Water must be kept out where a servo motor's shaft leaves its front shield. A bought lip seal does that; this part holds it. Heights are from the floor of the shield's recess, on the shaft's axis.

- Recess: 46 mm across, 7 deep up to the rim of the pilot. Nothing may stand above the rim, since the customer's hub runs just over it.
- Seal: 15 x 24 x 5, rubber-cased, standing on the floor; the shaft turns in it at 3,000 rpm.
- No water may creep under the seal's case.
- Two M2 threads in the floor at radius 19.4, at 150° and 330°; pan heads 4 mm across.
- The seal must be replaceable from outside.
- Two-part mould without slides; 3,000 a year.

The leak to stop is the one under the seal's case, so the holder clamps the seal as well as centring it. Its seat is open at the back and 4.8 mm deep for a 5 mm seal. A ledge, 1 mm thick and reaching 1.1 mm inward, presses the rubber 0.2 mm onto the shield's floor when the two screws are tight.

That is true of a seal exactly 5 mm wide. Such seals are made to ±0.2 mm, and the narrowest, at 4.8 mm, just fills the seat and is not pressed at all, so the ledge alone would let water creep under it. A bead of non-hardening sealant 1 mm wide therefore goes on the floor under the case, at radius 11.5 and clear of the lip, at the first fitting and at every change of seal. It fills whatever gap the ledge leaves there.

PA6-GF30 is stiff enough for such a thin ledge. Seat and ledge hole both draw toward the back, so a two-part mould makes them.

Round the seat stands a 2 mm wall, 5.8 mm high. A 2 mm floor carries the screws in 2.4 mm holes, and their heads have room between the seat's wall and the outer rim. That rim is 1.2 mm thick at its root, fits the recess with 0.15 mm all round and ends 0.1 mm below the pilot's edge, clear of the hub.

Key and two screws out, and holder and seal lift off together. The old sealant is wiped off the floor before the new bead goes on.

The model, in build123d:

```python
"""Seal holder."""

from math import cos, radians, sin
from build123d import *

UP = (Align.CENTER, Align.CENTER, Align.MIN)
CUT = Mode.SUBTRACT
CLEAR = {2: 2.4, 2.5: 2.9, 3: 3.4}
LEAD_IN = 0.4
PILOT_H = 3
RECESS_D = 46
RECESS_DEPTH = 4
HOLDER_T, HOLDER_RIM, HOLDER_SCREW_R, HOLDER_TURNS, SEAL = 2, 1.2, 19.4, (150, 330), (15, 24, 5)
SEAL_NIP, SEAL_LEDGE = 0.2, (1.1, 1)  # the holder's ledge, wide and thick, presses the seal's rubber case on the shield, where a bead of sealant serves the narrowest seals


def polar(r, angle):
    return r * cos(radians(angle)), r * sin(radians(angle))


HOLDER_SCREWS = [polar(HOLDER_SCREW_R, a) for a in HOLDER_TURNS]


def section(points):
    """A half section, to be revolved about z."""
    with BuildSketch(mode=Mode.PRIVATE) as half:
        with BuildLine():
            Polyline(*points, close=True)
        make_face()
    return Plane.XZ * half.sketch


def holder_room():
    """The seal's seat, entered from the back, and the hole in the ledge over it."""
    bore, depth = SEAL[1] / 2, SEAL[2] - SEAL_NIP
    ledge, top = bore - SEAL_LEDGE[0], depth + SEAL_LEDGE[1]
    with BuildPart(mode=Mode.PRIVATE) as room:
        revolve(section([(0, 0), (bore + LEAD_IN, 0), (bore, LEAD_IN), (bore - 0.05, depth), (ledge + 0.05, depth), (ledge, top), (0, top)]), Axis.Z)
    return room.part


with BuildPart() as holder:
    r, hub = RECESS_D / 2 - 0.15, SEAL[1] / 2 + 2
    top, hub_top = RECESS_DEPTH + PILOT_H - 0.1, SEAL[2] - SEAL_NIP + SEAL_LEDGE[1]
    revolve(section([(0, 0), (r, 0), (r - 0.08, top), (r - HOLDER_RIM + 0.1, top), (r - HOLDER_RIM, HOLDER_T + 0.4), (r - HOLDER_RIM - 0.2, HOLDER_T), (hub + 1, HOLDER_T), (hub + 0.1, HOLDER_T + 0.9),
                     (hub, hub_top - 0.6), (hub - 0.6, hub_top), (0, hub_top)]), Axis.Z)
    add(holder_room(), mode=CUT)
    with Locations(*HOLDER_SCREWS):
        Cylinder(CLEAR[2] / 2, HOLDER_T, align=UP, mode=CUT)

result = holder.part
```
